Four soft feet carry a spraying drone on its two skids, one at each skid end. The skid is an aluminium tube, 18 mm outside, with 168 mm free between its end and the nearest leg clamp. That clamp reaches 12.3 mm below the skid's axis and must stay off flat ground. A hard landing presses each foot with 132 N. The foot must also cover the sawn tube end, stay on in mud and pesticide rinse, and come off by hand when worn. Production takes 12,000 a year.

A closed foam sleeve does all of this in one piece. It is moulded in a split tool round a core pin, which leaves a skin outside and needs no cutting.

The bore is 16.5 mm for the 18 mm tube, so the foam stretches by 9% and grips without glue; it can still be pulled off. It is 164 mm deep, which leaves 4 mm to the leg clamp, and an 8 mm closed end covers the tube's edge.

The outside diameter is 36 mm. That puts 9 mm or more of foam under the tube and holds the clamp 18 - 12.3 = 5.7 mm off the ground before the foam yields. The 164 mm of foam along the tube share the landing load. Edges are rounded to 3 mm so that they do not catch on stubble.

The part in OpenSCAD (millimetres):

```openscad
// Cushion. z = 0 at its closed end. The bore is under the skid's size, so that the foam grips.

$fn = 96;

CUSHION_D = 36;
CUSHION_L = 172;
CUSHION_END = 8;
CUSHION_BORE = 16.5;
CUSHION_ROUND = 3;
eps = 0.01;

// Half section, with its outer corners rounded
module outline() {
    difference() {
        hull() {
            square([CUSHION_D / 2 - CUSHION_ROUND, CUSHION_L]);
            for (y = [CUSHION_ROUND, CUSHION_L - CUSHION_ROUND])
                translate([CUSHION_D / 2 - CUSHION_ROUND, y])
                    circle(r = CUSHION_ROUND);
        }
        translate([-eps, CUSHION_END])
            square([CUSHION_BORE / 2 + eps, CUSHION_L - CUSHION_END + eps]);
    }
}

rotate_extrude()
    outline();
```
